A grease pump's control box hangs on two cross bars behind it. This post, one of a pair, holds the bars up from the pump's frame.

Heights count from the top face of the frame's back rail.
- Foot: welded to that face, a flat 30 mm wide.
- Cross bars: flats 30 high, 5 thick and 264 long, centred at heights 293 and 551. Their back faces lie 30 in front of the rail's outer edge, and their ends are welded to the posts.
- Nothing may stand above the upper bar's top edge, at 566.
- Load: half of a 7.5 kg box, whose centre of mass is about 75 in front of the bars.
- Indoors, dusty; painted together with the frame.
- 600 a year.

The load is small: 37 N about 100 mm in front of the post's centroid makes 3.7 N m. An equal angle of 30 x 30 x 4 has a section modulus of about 0.85 cm³, so it sees some 4 MPa. Its size comes from the joints instead.

A 30 mm leg covers the rail's flat from edge to edge, and its front edge then lies exactly where the cross bars' backs must be. The bars are welded straight onto it, without brackets. The 4 mm wall takes a fillet weld without burning through.

The post is S355 angle, sawn square at 566 mm, level with the upper bar's top edge. It has no holes and no copes. Both ends are alike, so one cut length serves on either side when it is turned end for end.

The part in CadQuery (millimetres):

```python
"""Upright.

It lies along x, its heel on the axis and the middle of its length at x = 0.
STAND_TOP counts from the frame's underside, 30 below the rail's top face on which the post stands.
"""

import cadquery as cq

ANGLE = 30
ANGLE_T = 4
STAND_TOP = 596

length = STAND_TOP - ANGLE

bar = (
    cq.Workplane("YZ")
    .polyline([(0, 0), (0, -ANGLE), (ANGLE_T, -ANGLE), (ANGLE_T, -ANGLE_T), (ANGLE, -ANGLE_T), (ANGLE, 0)])
    .close()
    .extrude(length / 2, both=True)
)

result = bar
```
